On each side of a bag gripper a horizontal wing carries an air cylinder and the hinges of a swinging jaw. Measure x from the gripper's middle and y along its depth.

- Inner edge: sits in a wall's groove, 10.1 mm high, floor at x = 54.5; M5 clearance holes in the wall at y = 0, ±76.
- Below: a cylinder 44 mm square at (80.5, 0), M6 threads at ±17 each way.
- Below: two hinge blocks 35 × 14 mm, centred at (123, ±89), each with M5 threads at x = 123 ± 11 and a 4 mm dowel in the middle.
- Adjustable M5 stop bolts at (108, −30) and (134, 10). The second takes 1.6 kN upward in every cycle, reacted by the hinges.
- Air tubes and switch leads must pass down between cylinder and hinges.
- 20 mm is free beneath, between the hinge blocks.
- 30 cycles a minute; 120 pieces a year.

The stop bolt decides the shape. It pushes up near the outer edge while the hinges, 178 mm apart, hold that edge down. The openings for tubes, 38 × 44 mm, leave only a 41.5 mm strip there.

At 10 mm thick, which the groove fixes, that strip has a second moment of 3460 mm⁴. A rib under the edge, 16 wide, 12 deep and 160 long, raises it to about 21 600. It fits between the hinge blocks. The moment is largest at the bolt, 0.89 kN × 79 mm = 70 N m. Even if a strip of that width carries it alone, less the bolt's hole, the stress is about 63 MPa, low enough for a load in every cycle.

The plate is 86 × 192 mm, milled from 6061 in one piece with its rib. The bolts thread into the plate's 10 mm; the rib has only a clearance hole. Cylinder and hinge screws are sunk from above. Dowel holes in the underside fix the hinges, and M5 threads 14 mm deep in the inner edge draw the plate into its groove.

The model, in CadQuery:

```python
"""Wing plate. x counts from the gripper's middle."""

import cadquery as cq

PITCH = {3: 0.5, 4: 0.7, 5: 0.8, 6: 1, 8: 1.25, 10: 1.5, 12: 1.75, 16: 2}
CORE = {3: 2.5, 4: 3.3, 5: 4.2, 6: 5, 8: 6.8, 10: 8.5, 12: 10.2}
CLEAR = {3: 3.4, 4: 4.5, 5: 5.5, 6: 6.6, 8: 9, 10: 11, 12: 13.5}
COUNTERBORE = {3: (6.5, 3.5), 4: (8, 4.5), 5: (10, 5.5), 6: (11, 6.5)}
REAM_STOCK = 0.2
GRIP_HALF = 96
UPRIGHT_T = 15
UPRIGHT_GAP = 83
WING_T = 10
WING_GROOVE = 2
PIVOT_X = 123
HINGE_W = 35
HINGE_T = 14
WING_SCREWS = (-76, 0, 76)
HINGE_SCREWS = (-11, 11)
WING_SLOT = (80, 48, 38, 44, 6)  # the tubes' way: middle, size, corner
RIB_L, RIB_W, RIB_H = 160, 16, 12  # under a wing's outer edge, between the hinge blocks: it carries the bolt that ends the opening stroke
SMALL_DOWEL_DEEP = 5.5
LONG_THREAD = 14
STOPS = [(-15, -30), (11, 10)]
CYLINDER_X = 80.5
SIDE_AIR_PITCH, SIDE_AIR_THREAD = 34, 6  # thin series with magnet, 32 x 15
TOP_HALF = UPRIGHT_GAP / 2 + UPRIGHT_T
WING_IN, WING_OUT = TOP_HALF - WING_GROOVE, PIVOT_X + HINGE_W / 2
HINGE_Y = GRIP_HALF - HINGE_T / 2
SIDE_AIR_SCREWS = [(x, y) for x in (-SIDE_AIR_PITCH / 2, SIDE_AIR_PITCH / 2) for y in (-SIDE_AIR_PITCH / 2, SIDE_AIR_PITCH / 2)]


def drilled(mouths, d, deep):
    """Cylinders to cut away, from the mouths along the workplane's normal."""
    return mouths.circle(d / 2).extrude(deep)


def tapped(mouths, d, deep):
    """A blind thread, with its core drilled three pitches deeper."""
    return drilled(mouths, d, deep).union(drilled(mouths, CORE[d], deep + 3 * PITCH[d]))


def reamed(mouths, d, deep):
    """A blind dowel hole, drilled a little deeper than the reamer goes."""
    return drilled(mouths, d, deep).union(drilled(mouths, d - REAM_STOCK, deep + 0.6))


WING_CYLINDER_HOLES, WING_HINGE_HOLES = [(CYLINDER_X + x, y) for x, y in SIDE_AIR_SCREWS], [(PIVOT_X + x, side * HINGE_Y) for side in (1, -1) for x in HINGE_SCREWS]
WING_DOWELS, WING_STOPS = [(PIVOT_X, side * HINGE_Y) for side in (-1, 1)], [(PIVOT_X + x, y) for x, y in STOPS]

x, y, wide, long, corner = WING_SLOT
plate = (
    cq.Workplane("XY")
    .center((WING_IN + WING_OUT) / 2, 0)
    .rect(WING_OUT - WING_IN, 2 * GRIP_HALF)
    .extrude(WING_T)
)
rib = (
    cq.Workplane("XY")
    .center(WING_OUT - RIB_W / 2, 0)
    .slot2D(RIB_L, RIB_W, 90)
    .extrude(-RIB_H)
)
windows = (
    cq.Workplane("XY")
    .pushPoints([(x, y), (x, -y)])
    .rect(wide, long)
    .extrude(WING_T)
    .edges("|Z")
    .fillet(corner)
)
wing = plate.union(rib).cut(windows)

wing = (
    wing.faces(">Z")
    .workplane(origin=(0, 0, WING_T))
    .pushPoints(WING_CYLINDER_HOLES)
    .cboreHole(CLEAR[SIDE_AIR_THREAD], *COUNTERBORE[SIDE_AIR_THREAD], depth=WING_T)
    .pushPoints(WING_HINGE_HOLES)
    .cboreHole(CLEAR[5], *COUNTERBORE[5], depth=WING_T)
    .pushPoints(WING_STOPS)
    .hole(5, WING_T)
)

dowels = cq.Workplane("XY").pushPoints(WING_DOWELS)
rib_bolt = cq.Workplane("XY", origin=(0, 0, -RIB_H)).pushPoints(WING_STOPS[1:])
edge_screws = cq.Workplane("YZ", origin=(WING_IN, 0, WING_T / 2)).pushPoints([(y, 0) for y in WING_SCREWS])
wing = (
    wing.cut(reamed(dowels, 4, SMALL_DOWEL_DEEP))
    .cut(drilled(rib_bolt, CLEAR[5], RIB_H))
    .cut(tapped(edge_screws, 5, LONG_THREAD))
)

result = wing
```
